An aerial robot's upper arm is a thin laminate tube with an aluminium joint eye at its root. The eye's shank is much thinner than the tube's bore, and this part fills the space between them.

- Tube: 24 mm outside, 21 mm inside as delivered.
- Eye: a shank of 15.9 mm, 36 mm long from its shoulder.
- The tube's end must stand 10.2 mm from the eye's shoulder, glue line included.
- A 3 mm dowel crosses the joint 27 mm from that shoulder. It is tight in tube and eye, and these two alone set the eye's place and twist.
- At a servo stall the joint carries 700 N of compression and 17 N m of bending.
- All faces are bonded. Dry use. 30 a year.

Compression and bending have to pass from a 15.9 mm shank into a tube wall only 1.5 mm thick, so I want long bonded faces and a square stop for the tube. It is a plain round part: turned from 6061-T6, cross-drilled and anodised.

The head is 24 mm across, flush with the tube, and 10 mm long, which leaves 0.2 mm of glue at the tube's end. Behind it a 20.7 mm spigot runs 26 mm into the tube and ends level with the shank. Its 0.3 mm of play allows for the tube's raw bore. The through bore is 16 mm, 0.1 mm over the shank. At 700 N the spigot's 1,690 mm² of glue sees 0.4 MPa, even if the shoulder carries nothing.

The dowel's hole is 3.2 mm. A tight one would make a third reamed part fight the other two over length and twist; with 0.2 mm of play the collar simply follows, and adhesive fills the gap. Small chamfers at the bore's mouth and the spigot's tip guide the parts together.

CAD program (OpenSCAD, mm):

```openscad
// Arm collar.

$fn = 96;

TUBE_GLUE = 0.3;
PIN_GLUE = 0.2;
LEAD_IN = 0.3;  // chamfer on the head's rim
MOUTH = 0.4;    // chamfer at the bore's mouth

// Arm tube
d = 24;
bore = 21;
collar = 10;
spigot = 26;
shank = 16;
pin = 3;
pin_at = 17;

// The section (radius, z) of the collar.
module collar_section() {
    r = d / 2;
    seat = (bore - TUBE_GLUE) / 2;
    end = collar + spigot;

    polygon([
        [shank / 2 + MOUTH, 0],
        [r - LEAD_IN, 0],
        [r, LEAD_IN],
        [r, collar],
        [seat, collar],
        [seat, end - 0.5],
        [seat - 0.5, end],
        [shank / 2, end],
        [shank / 2, MOUTH]
    ]);
}

difference() {
    rotate_extrude() collar_section();
    translate([0, 0, collar + pin_at])
        rotate([0, 90, 0])
            cylinder(h = d, d = pin + PIN_GLUE, center = true);
}
```
